Each motor's speed controller lives in a bay in the underside of its nacelle, behind the propeller. Please design the lid, which also carries the controller.

Measure from the lid's middle, u across and v along the aircraft. The recess for the lid is 40.4 x 100.4 mm with corners of radius 4, and the nacelle's skin lies 1.5 to 2.5 mm outside its seat along the middle, but only about 0.3 mm at the front corners; the lid should stand proud as little as possible. Four M2 threaded posts end at the seat, at u ±11.5, v ±45. The controller is 25 x 68 x 8.7 mm, weighs 26 g and lies centred on the lid's inner face. It passes up to 21 A at 22 V and gives off its heat largely through that face.

The lid meets stubble on landing and comes off whenever a controller is changed. Two to an aircraft: 4,000 a year.

A flat lid with holes is routed from sheet, with no mould to pay for its few features. I take 1 mm polycarbonate: it bends under a blow instead of cracking, doesn't conduct, and sits below the skin along the middle. Its front corners stand about 0.7 mm proud.

It measures 40 x 100 mm with 4 mm corners, 0.2 mm clear all round. Four 2.4 mm holes at u ±11.5, v ±45 take M2 screws, with 0.4 mm of play for posts that aren't quite true.

The rest is cooling against holding. Six slots of 22 x 4 mm open about 510 mm², most of it over the controller's warm face. They stand in two groups of three, at v ±18, ±26 and ±34, with 4 mm webs between them. The middle 32 mm stays whole, and there foam tape holds the controller. At 26 g it needs no more than that. Beside the slots 9 mm of sheet runs the whole length, so the lid stays stiff enough to lie flat on its posts.

The model, in build123d:

```python
"""Controller cover."""

import math
from build123d import *

SHEET = 1
MOTOR_X = 250
ESC_COVER = ((MOTOR_X, 334), (40, 100))
ESC_BAY = (33, 80)
SCREW_INSET = 5
CLEAR = 2.4


def oblong(u0, u1, v0, v1, radius=0):
    return [(u0, v0, radius), (u1, v0, radius), (u1, v1, radius), (u0, v1, radius)]


def centred(size, radius=0, middle=(0, 0)):
    return oblong(middle[0] - size[0] / 2, middle[0] + size[0] / 2, middle[1] - size[1] / 2, middle[1] + size[1] / 2, radius)


def corners_of(size):
    return [(u * size[0] / 2, v * size[1] / 2) for u in (-1, 1) for v in (-1, 1)]


def outline(corners, inset=0.0):
    """A closed wire through corners (u, v, radius), listed anticlockwise, drawn in by inset."""
    points, bends = [Vector(u, v) for u, v, _ in corners], []
    for before, point, after, (_, _, radius) in zip([points[-1], *points], points, [*points[1:], points[0]], corners):
        come, go = (point - before).normalized(), (after - point).normalized()
        turn = math.atan2(come.cross(go).Z, come.dot(go))
        inward = Vector(-come.Y - go.Y, come.X + go.X).normalized()
        point += inward * (inset / math.cos(turn / 2))
        radius = max(radius - math.copysign(1, turn) * inset, 0.2) if radius else 0
        back, rise = radius * abs(math.tan(turn / 2)), math.copysign(radius * (1 / math.cos(turn / 2) - 1), turn)
        bends.append((point - come * back, point + inward * rise, point + go * back, radius))
    edges = []
    for (start, middle, end, radius), following in zip(bends, [*bends[1:], bends[0]]):
        if radius:
            edges.append(Edge.make_three_point_arc(start, middle, end))
        edges.append(Edge.make_line(end, following[0]))
    return Wire(edges)


def cover_holes(size):
    return corners_of([side - 2 * SCREW_INSET for side in size])


def plate(thickness, corners, holes=(), windows=()):
    """holes: u, v, diameter; windows: lists of corners."""
    with BuildPart() as sheet:
        with BuildSketch():
            add(Face(outline(corners)))
            for u, v, diameter in holes:
                with Locations((u, v)):
                    Circle(diameter / 2, mode=Mode.SUBTRACT)
            for window in windows:
                add(Face(outline(window)), mode=Mode.SUBTRACT)
        extrude(amount=thickness / 2, both=True)
    return sheet.part


vents = [centred((22, 4), 1.8, (0, y)) for y in (-34, -26, -18, 18, 26, 34)]

result = plate(SHEET, centred(ESC_COVER[1], 4), [(*spot, CLEAR) for spot in cover_holes((ESC_BAY[0], ESC_COVER[1][1]))], vents)
```
